A satellite's plasma probe measures very small currents, and its circuit board must be screened from the radio and other boards below it. The board is 76 mm square with its parts facing down, among them a socket 4.3 high; four M2.5 screws come through it at 33 mm from the centre both ways, and each reaches 5.5 mm beyond its lower face. The harness leaves downward through a bought grommet, 14 x 7 mm, centred 28 mm from the middle toward the front. Ribs in front and behind leave 79 mm between them; launch reaches 42 g, and two screens are needed a year.

A screen works best without seams, so I make it as a one-piece tray. Two a year do not justify a forming tool; it is pocketed from aluminium plate in the mill.

The outline matches the 76 square board, which closes the tray like a lid and leaves 1.5 to the ribs at front and back. The pocket is 7.5 deep and gives the socket 3.2 of headroom. Walls are 2.5 thick and the floor 3.5.

The corners stay solid for the screws. Their threads are 6.2 deep, so the 5.5 of screw cannot bottom before the board is clamped. These corners also earth the tray through the board's screw holes.

Pocket corners have a radius of 4.2, which an 8 mm cutter can follow without stopping. The opening in the floor is 14 x 7 to suit the grommet.

The tray weighs 71 g. At 42 g it pulls with 0.071 x 42 x 9.81 = 29 N, about 7 N a screw.

CAD program (build123d, mm):

```python
"""Probe shield."""

from functools import cache
from build123d import *

POCKET_R = 1.6
TOP_POSTS = 33
PROBE_W = 76
SHIELD_H, SHIELD_WALL, SHIELD_FLOOR, SHIELD_BOSS, SHIELD_R, SHIELD_PORT, SHIELD_THREAD = 11, 2.5, 3.5, 8, 4.2, (14, 7), 6.2
PROBE_SOCKET = (0, -28)


def mirrored(x, y):
    return [(-x, -y), (x, -y), (x, y), (-x, y)]


PROBE_HOLES = mirrored(TOP_POSTS, TOP_POSTS)


@cache
def make_probe_shield():
    room, boss = PROBE_W / 2 - SHIELD_WALL, PROBE_W / 2 - SHIELD_BOSS
    with BuildPart() as shield:
        with BuildSketch():
            RectangleRounded(PROBE_W, PROBE_W, 4)
        extrude(amount=SHIELD_H)
        with BuildSketch(Plane.XY.offset(SHIELD_FLOOR)) as pocket:
            Rectangle(2 * room, 2 * boss)
            Rectangle(2 * boss, 2 * room)
            fillet([v for v in pocket.vertices() if max(abs(v.X), abs(v.Y)) > boss + 1], SHIELD_R)
        extrude(amount=SHIELD_H, mode=Mode.SUBTRACT)
        with BuildSketch():
            with Locations(PROBE_SOCKET):
                RectangleRounded(*SHIELD_PORT, POCKET_R)
        extrude(amount=SHIELD_FLOOR, mode=Mode.SUBTRACT)
        with Locations(*[(x, y, SHIELD_H) for x, y in PROBE_HOLES]):
            Hole(2.5 / 2, SHIELD_THREAD)
    return shield.part


result = make_probe_shield()
```
